At the rear of a counter robot, one plate carries the power socket and two rocker switches, and takes the push and tug of a hand on plug and rockers. It lies on a flat band of wall 25 mm high, over an opening of 86 x 17 mm. From the opening's centre, M3 inserts stand 50 mm to each side. Each switch snaps into a cut-out of 19.2 x 13 mm in a panel of 0.8 to 2.5 mm, and its rim is 21 x 15 mm. The socket has an M12 neck with two flats 11 mm apart, and a nut 14 mm across flats behind. Indoors; 30 a year.

The switches decide the thickness: they snap into 0.8 to 2.5 mm, and 2 mm aluminium is stiff enough for a plug pushed in by hand. The plate is 112 x 21 mm, which covers the opening and both inserts and stays on the flat band.

All three units sit in one row. The switches are 29 mm apart, so 8 mm remain between their rims, and the socket stands 28 mm from the nearer one. Every body and the socket's nut clear the opening behind. The switch cut-outs are 0.2 mm longer than nominal.

The socket's hole is 12.3 mm with flats 11.3 mm apart, so the socket can't turn while its nut is tightened. Above and below the switches 4 mm of metal remain.

Laser cutting makes all these outlines in one pass. The plate is then tumbled and powder coated.

The model, in CadQuery:

```python
"""Port plate."""

import cadquery as cq


def pairs(*points):
    """Each place and its mirror image."""
    return [(side * x, y) for x, y in points for side in (-1, 1)]


M3_WIDE = 3.6
ROCKER_SWITCH_CUT_L = 19.2  # cut-out length
ROCKER_SWITCH_CUT_W = 13  # cut-out width
PANEL_T = 2
PORT_W = 112
PORT_H = 21
PORT_SCREWS = pairs((50, 0))
PORT_SOCKET, PORT_SWITCHES = (30, 0), [(2, 0), (-27, 0)]
SOCKET_NECK, SOCKET_FLATS = 12, 11


socket = (
    cq.Workplane("XY")
    .center(*PORT_SOCKET)
    .circle(SOCKET_NECK / 2 + 0.15)
    .extrude(PANEL_T)
    .intersect(
        cq.Workplane("XY")
        .center(*PORT_SOCKET)
        .rect(2 * SOCKET_NECK, SOCKET_FLATS + 0.3)
        .extrude(PANEL_T)
    )
)

plate = (
    cq.Workplane("XY")
    .rect(PORT_W, PORT_H)
    .extrude(PANEL_T)
    .edges("|Z")
    .fillet(3)
    .cut(cq.Workplane("XY").pushPoints(PORT_SCREWS).circle(M3_WIDE / 2).extrude(PANEL_T))
    .cut(
        cq.Workplane("XY")
        .pushPoints(PORT_SWITCHES)
        .rect(ROCKER_SWITCH_CUT_L + 0.2, ROCKER_SWITCH_CUT_W)
        .extrude(PANEL_T)
    )
    .cut(socket)
)

result = plate
```
